- Cross rod in the plastic handle of a spring chest expander; all the pull passes through it.
- Positions are from the rod's middle, along its axis.
- Five clips at 0, ±21 and ±42 pull forward with 44 N each, and twice that in the proof load. Their loops are 6.4 mm wide inside.
- Four small spring hooks, 4.5 mm wide inside, pull backward at ±10.5 and ±31.5, with up to 25 N each.
- The handle is moulded round the rod. It leaves 7 mm bare at each clip and hook, and can bury the ends from 45.5 out to 55 mm.
- Sweaty hands, dry rooms.
- Needed: 100,000 a year.

The small hooks allow little more than 4 mm, so the diameter is 4 mm and the question is strength. The plastic between the notches helps, but I don't count on it. Held only by its buried ends, the rod bends with 2,540 N·mm at full pull: over 6.3 mm³ that is 400 MPa, and 800 MPa at proof load. Mild steel would bend, so it is drawn spring wire. A 3 mm rod would reach about 1,900 MPa at proof load, too near the wire's strength.

At 102 mm long it has 5.5 mm buried beyond each outer notch. It stays a plain cylinder: cut from straightened wire, tumbled to take off the burrs, zinc-plated against sweat and baked, since hard wire can turn brittle in plating.

CAD program (FreeCAD, mm):

```python
"""Anchor rod."""

import FreeCAD as App
import Part
from FreeCAD import Vector

ANCHOR_D = 4
ANCHOR_L = 102
d = ANCHOR_D
length = ANCHOR_L

result = Part.makeCylinder(d / 2, length, Vector(-length / 2, 0, 0), Vector(1, 0, 0))
Part.show(result)
```
